The fingers of a gloved, often wet hand close round this red grip on a pair of snips. Origin: the blade pivot; x to the rear, y away from the tool's centre plane.

- It is pushed from behind, along a line at 6.5° to x, onto a round-backed steel channel that ends at x = 187.
- The channel narrows from 13.2 mm at x = 82.5 to about 10.3 mm. Its back rises from y = 21.6 to 28.5.
- Its inner edge runs from (114, 14.9) to (187, 24) and carries three barbs, 0.8 mm high.
- The squeeze is 378 N, centred at x = 152.
- Fingers must not slide forward to the blades.
- The tool hangs from this grip on a 4 mm hook.
- Stay at least 5 mm from the centre plane and within y = 45.
- Quantity: 100,000 a year.

I mould it in red thermoplastic rubber, which stretches over the barbs and closes behind them. The pocket follows the shank but is 0.35 mm tighter on each side. Apart from the three barb grooves it tapers along the push-on line, so one long core can draw out of it. The grooves catch on the core's teeth, so the mould must open first to let the rubber stretch 0.8 mm over them.

The body is about 15 to 17 mm thick, leaving roughly 2 mm of rubber at the sides and 2 to 5 mm over the back, where the fingers press. Shallow dimples, 0.16 mm deep, roughen that surface.

Two features stop the hand. A collar about 20 mm across closes the front end, and behind it a rounded horn stands about 12 mm proud of the back, ahead of the first finger. A loop 3.6 mm thick at the rear inner side takes the hook. The shallow trough along the inner side ends before the loop, so the loop grows from solid rubber.

The part in FreeCAD (millimetres):

```python
"""Lower grip."""

import math
import FreeCAD as App
import Part
from FreeCAD import Vector

SHANK = [(82.5, 21.6, 13.2), (101, 23.5, 12.7), (119, 25.4, 12.2), (137, 26.4, 11.7), (155, 26.5, 11.2), (173, 27.1, 10.7), (191, 28.8, 10.2)]
NOSE = (15.2, -8.8)
RIM_KNEE, RIM_END = (114, 14.9), (187, 24)  # the open edge of the shank
BARB_FROM, BARB_PITCH, BARBS, BARB_L, BARB_H = 20, 14, 3, 5, 0.8  # teeth on that edge lock into grooves in the grip
PUSH_ON = 6.5  # degrees; the line along which a grip goes on
GRIP = [(81, 5.9, 23, 17.2), (93, 7.9, 25.2, 17), (105, 10.2, 27.6, 16.8), (117, 12.4, 29.5, 16.5), (131, 14.4, 30.5, 16.2),
        (146, 14.7, 29.6, 15.8), (161, 14.3, 28.7, 15.6), (174, 15.6, 29.6, 15.4), (183, 17.4, 30.7, 15), (188.5, 19.2, 31.2, 14),
        (191.8, 21.4, 30.8, 11.2), (193.2, 23.8, 29.7, 7), (193.6, 25.7, 28.3, 3)]
GRIP_SECTION = [(0, 0), (0.008, 0.27), (0.04, 0.43), (0.16, 0.492), (0.35, 0.5), (0.55, 0.48), (0.75, 0.4), (0.93, 0.22), (1, 0)]
GRAIN_FROM, GRAIN_TO, GRAIN_STEPS, GRAIN_ROWS = 118, 186, 64, 7  # leather grain
GRAIN_PITCH, GRAIN_R, GRAIN_DEPTH = 2.2, 1.3, 0.16
GRIP_END = 195.1  # a small land for the gate, along the push-on line
GRIP_FIT = 0.35  # the pocket is so much tighter than the shank on each side
COLLAR_AT, COLLAR_LEAN, COLLAR_T = (88.4, 16), 21, 3.2
COLLAR_L, COLLAR_W = 20.4, 19.4
COLLAR = App.Placement(Vector(*COLLAR_AT, 0), App.Rotation(Vector(0, 0, 1), COLLAR_LEAN))
PAD_AT, PAD_R = (124.5, 5.8), 7  # a low dome in the trough
SHORT_TROUGH = [(94, -1.9, 14), (106, -0.5, 14), (118, 0.3, 14), (130, 0.6, 13.5), (142, 0.7, 13), (154, 0.3, 12.5), (166, -4.8, 12)]
FINGER_HORN = [(22.5, 98, 122, 11.5), (25.5, 101.2, 118, 9.6), (28.5, 104.3, 114, 7.8), (31.5, 105.1, 111.2, 7), (35, 104.9, 109.9, 6.6),
               (38, 104.9, 109.1, 6), (39.4, 105.5, 108.3, 4.6), (39.9, 106.3, 107.5, 2.4)]
LOOP = [(161, 17, 1.2), (187.6, 7.3, 5.5), (191.2, 24, 1.2), (161, 21, 1.2)]
LOOP_EYE = [(177, 13.6, 2), (186, 10.9, 3.5), (188.2, 20.4, 1), (176.4, 18, 1)]
LOOP_T = 3.6


def rounded(corners, depth):
    """A flat piece through corners (x, y, radius), so deep to each side of the XY plane."""
    points = [Vector(x, y, -depth) for x, y, radius in corners]
    piece = Part.Face(Part.makePolygon(points + points[:1])).extrude(Vector(0, 0, 2 * depth))
    for x, y, radius in corners:
        if radius:
            corner = Vector(x, y, 0)
            edge = min(piece.Edges, key=lambda e: e.CenterOfMass.distanceToPoint(corner))
            piece = piece.makeFillet(radius, [edge])
    return piece


def arch(rows, inset=0):
    """A round-backed bar through rows (x, y of the back, width), flat-sided down past the centre line."""
    sections = []
    for x, back, width in rows:
        r, y = width / 2 - inset, back - width / 2
        start, end = Vector(x, y, r), Vector(x, y, -r)
        arc = Part.Arc(start, Vector(x, y + r, 0), end).toShape()
        sides = Part.makePolygon([end, Vector(x, -45, -r), Vector(x, -45, r), start])
        sections.append(Part.Wire([arc] + sides.Edges))
    return Part.makeLoft(sections, True, False, False, 8)


def handle_outline():
    """The shank's open edge with its barbs, closed well above the back."""
    slope = math.degrees(math.atan2(RIM_END[1] - RIM_KNEE[1], RIM_END[0] - RIM_KNEE[0]))
    rim = App.Placement(Vector(*RIM_KNEE, 0), App.Rotation(Vector(0, 0, 1), slope))
    barbs = [rim.multVec(Vector(BARB_FROM + k * BARB_PITCH + u, v, 0))
             for k in reversed(range(BARBS)) for u, v in ((BARB_L, 0), (BARB_H / 2, -BARB_H), (0, 0))]
    return [(*NOSE, 0), (NOSE[0], 35, 0), (RIM_END[0], 35, 0), (*RIM_END, 0), *((p.x, p.y, 0) for p in barbs), (*RIM_KNEE, 100)]


def grip_section(x, inner, outer, thickness):
    ring = GRIP_SECTION + [(u, -v) for u, v in GRIP_SECTION[-2:0:-1]]
    points = [Vector(x, inner + u * (outer - inner), v * thickness) for u, v in ring[4:] + ring[:4]]
    curve = Part.BSplineCurve()
    curve.interpolate(Points=points, PeriodicFlag=True, Parameters=[float(i) for i in range(len(points) + 1)])
    return curve.toShape()


def skin(rows, count):
    """Rows at even steps on smooth curves through the given ones, each row four sizes."""
    steps = [0.0]
    for a, b in zip(rows, rows[1:]):
        steps.append(steps[-1] + math.dist(a, b))
    curves = []
    for k in (0, 2):
        curve = Part.BSplineCurve()
        curve.interpolate(Points=[Vector(s, *row[k:k + 2]) for s, row in zip(steps, rows)], Parameters=steps)
        curves.append(curve)
    spots = [[c.value(steps[-1] * i / count) for c in curves] for i in range(count + 1)]
    return [(a.y, a.z, b.y, b.z) for a, b in spots]


def horn(rows):
    sections = []
    for y, front, rear, thickness in skin(rows, 16):
        r = 0.42 * min(rear - front, thickness)
        centres = [(rear - r, thickness / 2 - r), (front + r, thickness / 2 - r),
                   (front + r, r - thickness / 2), (rear - r, r - thickness / 2)]
        arcs = []
        for k, (x, z) in enumerate(centres):
            angles = [math.radians(90 * k + turn) for turn in (0, 45, 90)]
            arcs.append(Part.Arc(*[Vector(x + r * math.cos(a), y, z + r * math.sin(a)) for a in angles]))
        edges = []
        for arc, following in zip(arcs, arcs[1:] + arcs[:1]):
            edges += [arc.toShape(), Part.makeLine(arc.EndPoint, following.StartPoint)]
        sections.append(Part.Wire(edges))
    return Part.makeLoft(sections, True, False, False, 8)


def hanging_loop():
    loop = rounded(LOOP, LOOP_T / 2).cut(rounded(LOOP_EYE, LOOP_T))
    return loop.makeFillet(1, [e for e in loop.Edges if e.BoundBox.ZLength < 0.1])


def grip_pocket():
    """The room for the shank, a little tight all round."""
    return arch(SHANK, GRIP_FIT).common(rounded(handle_outline(), SHANK[0][2]).translated(Vector(0, GRIP_FIT, 0)))


def trough():
    """The hollow along a grip's inner side."""
    pad = Part.makeSphere(PAD_R, Vector(*PAD_AT, 0))
    return arch(SHORT_TROUGH).cut(pad).rotated(Vector(0, 0, 0), Vector(0, 0, 1), PUSH_ON)


def grain():
    """Staggered dimples over the back of a grip."""
    along = Vector(1, 0, 0)
    dimples = []
    for k, (x, *row) in enumerate(skin(GRIP, GRAIN_STEPS)):
        if GRAIN_FROM < x < GRAIN_TO:
            ring = grip_section(x, *row)
            crest = ring.Curve.length(0, 4)  # the fifth point of the section is the top of the back
            for step in range(-GRAIN_ROWS + k % 2, GRAIN_ROWS + 1, 2):
                u = ring.getParameterByLength(crest + step * GRAIN_PITCH / 2)
                out = along.cross(ring.tangentAt(u))
                centre = ring.valueAt(u) + out * (GRAIN_R - GRAIN_DEPTH)
                dimple = Part.makeSphere(GRAIN_R)
                dimple.Placement = App.Placement(centre, App.Rotation(out, along.cross(out), along))
                dimples.append(dimple)
    return dimples


def grip_body():
    sections = [Part.Wire([grip_section(*row)]) for row in skin(GRIP, 44)]
    behind_collar = Part.makeBox(200, 200, 200, Vector(0, -100, -100))
    behind_collar.Placement = COLLAR
    before_end = Part.makeBox(GRIP_END, 200, 200, Vector(0, -100, -100)).rotated(Vector(0, 0, 0), Vector(0, 0, 1), PUSH_ON)
    return (
        Part.makeLoft(sections, True, False, False, 8)
        .common(behind_collar)
        .common(before_end)
        .cut(grain())
    )


def solid_grip():
    ring = grip_section(-COLLAR_T / 2, -COLLAR_L / 2, COLLAR_L / 2, COLLAR_W)
    collar = Part.Face(Part.Wire([ring])).extrude(Vector(COLLAR_T, 0, 0))
    collar = collar.makeFillet(0.8, [e for e in collar.Edges if e.BoundBox.XLength < 0.1])
    collar.Placement = COLLAR
    return grip_body().fuse(collar).fuse(horn(FINGER_HORN)).fuse(hanging_loop())


result = solid_grip().cut(grip_pocket()).cut(trough())
Part.show(result)
```
